- Job: hold 64 microcentrifuge tubes upright, 8 by 8, in either of two size groups, with no loose parts.
- Large tubes: bodies 10.5 to 10.8 mm, rims 13 mm, length 39 to 45 mm. Small tubes: body 7.9 mm, rim 10 mm, length 30 mm, lower half conical. At least 7 mm of each stays exposed.
- Room, from the bench plane: 30 mm high, 160 x 140 mm in plan. Mass up to 200 g.
- Loads: 64 tubes of 3 g; 70 N down on one tube, on the bench; lifted by two opposite sides (empty: one), 9 mm beneath for gloves.
- Those two sides also need a place for a future clip-on cover to catch.
- Leaks stay inside; hollows drain mouth down, with mouths at least 4.5 mm wide.
- Sees -90 °C, a 121 °C autoclave, ethanol and dilute bleach.
- 50,000 a year, 1.50 euros each at most.

Thirty millimetres of height cannot hold two useful wells end to end, so the grids enter from opposite faces and pass each other, half a pitch apart. At 14.8 mm pitch the web between them is about 0.86 mm. A wider pitch costs mass.

Polypropylene takes the steam and cleaners at low cost, and injection moulding forms all 128 wells in one shot. Large bores run from 11.0 to 11.4 mm, with a 45° seat for the tip. Small bores are 8.1 mm at 10 mm depth, then taper. They stop at 21.5 mm, leaving 8.5 mm of tube to grip.

Flanges 7.5 mm wide carry the parting line, so no slides are needed. They leave at least 10.5 mm beneath for fingers, and their edges are notched 1 mm deep for a cover.

Solid margins would be 7 to 9 mm thick and would sink. Bays, flutes and two corner slots thin them; each opens into a well or to the outside, so it can drain. The flutes do weaken one flange's root.

CAD program (build123d, mm):

```python
"""Rack, lying flat with its large wells up. z = 0 is the parting line, in the middle of the flanges; the bench plane is at z = BOTTOM, -14.25."""

from math import radians, tan
from build123d import *

FLANGE_W = 7.5
FLANGE_T = 2.5
FLANGE_SET = 10.5  # behind the large-tube face
ROOT_R = 0.8
NOTCH_L = 43
NOTCH_D = 1
NOTCH_R = 1
SIDE = 126
SPAN = SIDE + 2 * FLANGE_W
THICK = 26
TOP = FLANGE_SET + FLANGE_T / 2
BOTTOM = TOP - THICK
CORNER_R = 3
EDGE_R = 0.8
DRAFT = 1
COUNT = 8
PITCH = 14.8  # leaves a web of 0.85 between a large and a small well
LARGE_X, LARGE_Y = 3, -2.5  # middle of the grid
SMALL_X, SMALL_Y = LARGE_X - PITCH / 2, LARGE_Y + PITCH / 2
WELL_DRAFT = 0.5
LEAD_IN = 0.5
FLOOR_R = 1
LARGE_D = 11.0  # for 1.5 and 2 ml tubes, at the bore's narrow end; 11.4 at the mouth
LARGE_DEPTH = 24.5
LARGE_WALL = [(LARGE_D, 22.5)]
LARGE_SEAT = [(5, 23), (2, LARGE_DEPTH)]  # a 45 degree cone that centres the tube's tip
SMALL_D = 8.1  # for 0.5 ml tubes
SMALL_DEPTH = 21.5  # a 30 mm tube stands 8.5 proud
SMALL_WALL = [(SMALL_D, 10), (7, SMALL_DEPTH)]  # a bore for the tube's straight body, then a taper
BAY_D = 5
BAY_ALONG = 3.6  # from the well's axis, along the margin
BAY_OUT = 1.3  # and toward the wall
FLUTE_D = 4.5  # at its end
FLUTE_L = 22.5  # stops short of the large-tube face
FLUTE_DRAFT = 3  # its pin shuts on the other mould half
SLOT_W = 5.5
SLOT_OPEN = -FLANGE_T / 2 - BOTTOM  # open to the side up to the flange
SLOT_END_R = 2
SLOT_AT = SIDE / 2 - 4.8


def drafted(outline, up, down):
    """An outline on the parting plane, drawn up and down with draft, its edges rounded."""
    with BuildPart() as prism:
        extrude(outline, down, taper=DRAFT)
        mirror(about=Plane.XY, mode=Mode.REPLACE)
        extrude(outline, up, taper=DRAFT)
        levels = prism.edges().group_by(Axis.Z)
        fillet(levels[0] + levels[-1], EDGE_R)
    return prism.part


def well(wall, seat=(), draft=WELL_DRAFT):
    """The room of one well, mouth on z = 0, rising: lead-in, bore drafted as far as the wall's first step, and floor."""
    corners = [(d / 2, depth) for d, depth in (*wall, *seat)]
    (bore_r, bore_l), foot, floor = corners[0], corners[len(wall) - 1], corners[-1]
    mouth_r = bore_r + bore_l * tan(radians(draft))
    lead_in = (mouth_r + LEAD_IN, 0), (mouth_r - LEAD_IN * tan(radians(draft)), LEAD_IN)
    with BuildPart() as room:
        with BuildSketch(Plane.XZ) as half:
            Polygon((0, 0), *lead_in, *corners, (0, floor[1]), align=None)
            fillet([half.vertices().sort_by_distance(corner)[0] for corner in {foot, floor}], FLOOR_R)
        revolve(axis=Axis.Z)
    return room.part


def flutes():
    """The rooms of all flutes: round pins that stand in the line of two walls."""
    pin = well([(FLUTE_D, FLUTE_L)], draft=FLUTE_DRAFT)
    with BuildPart() as rooms:
        with Locations(Location((LARGE_X, -SIDE / 2, BOTTOM)), Location((SIDE / 2, LARGE_Y, BOTTOM), 90)):
            with GridLocations(PITCH, 0, COUNT - 1, 1):
                add(pin)
    return rooms.part


def slot():
    """The room of one slot, mouth on z = 0, rising: a round-ended pin, open toward +x as far as the flange."""
    with BuildPart() as room:
        with BuildSketch():
            Circle(SLOT_W / 2)
        extrude(amount=SMALL_DEPTH, taper=WELL_DRAFT)
        fillet(room.edges().sort_by(Axis.Z)[-1], SLOT_END_R)
        with BuildSketch():
            SlotCenterPoint((FLANGE_W, 0), (0, 0), SLOT_W)
        extrude(amount=SLOT_OPEN, taper=WELL_DRAFT)
    return room.part


with BuildSketch() as block:
    RectangleRounded(SIDE, SIDE, CORNER_R)
with BuildSketch() as flanges:
    RectangleRounded(SPAN, SIDE, CORNER_R)
    with PolarLocations((SPAN - NOTCH_D) / 2, 2):
        Trapezoid(NOTCH_L + NOTCH_D, NOTCH_D, 45, rotation=90, mode=Mode.SUBTRACT)
    fillet(flanges.vertices().filter_by_position(Axis.Y, -NOTCH_L, NOTCH_L), NOTCH_R)

with BuildPart() as rack:
    add(drafted(block.sketch, TOP, -BOTTOM))

    # Flanges: their roots, blended into the straight walls, then the rounded plate
    Box(SIDE + FLANGE_W, SIDE - 2 * (CORNER_R + ROOT_R), FLANGE_T)
    fillet(rack.edges(Select.NEW).filter_by(Axis.Y).sort_by(SortBy.LENGTH)[-4:], ROOT_R)
    add(drafted(flanges.sketch, FLANGE_T / 2, FLANGE_T / 2))

    # Wells in both faces
    with Locations((LARGE_X, LARGE_Y, TOP)), GridLocations(PITCH, PITCH, COUNT, COUNT):
        add(well(LARGE_WALL, LARGE_SEAT), rotation=(180, 0, 0), mode=Mode.SUBTRACT)
    with Locations((SMALL_X, SMALL_Y, BOTTOM)), GridLocations(PITCH, PITCH, COUNT, COUNT):
        add(well(SMALL_WALL), mode=Mode.SUBTRACT)

    # Bays in the wide margins; the well in their common corner has none toward the walls
    bay = well([(BAY_D, SMALL_DEPTH)])
    row = (COUNT - 1) * PITCH / 2 + BAY_OUT
    with Locations(Location((SMALL_X, SMALL_Y + row, BOTTOM)), Location((SMALL_X - row, SMALL_Y, BOTTOM), -90)):
        for shift, count in (BAY_ALONG, COUNT), (PITCH / 2 - BAY_ALONG, COUNT - 1):
            with Locations((shift, 0)), GridLocations(PITCH, 0, count, 1):
                add(bay, mode=Mode.SUBTRACT)

    # Flutes in the narrow margins, and the corner slots
    add(flutes(), mode=Mode.SUBTRACT)
    with PolarLocations(0, 2), Locations((SLOT_AT, SLOT_AT, BOTTOM)):
        add(slot(), mode=Mode.SUBTRACT)

result = rack.part
```
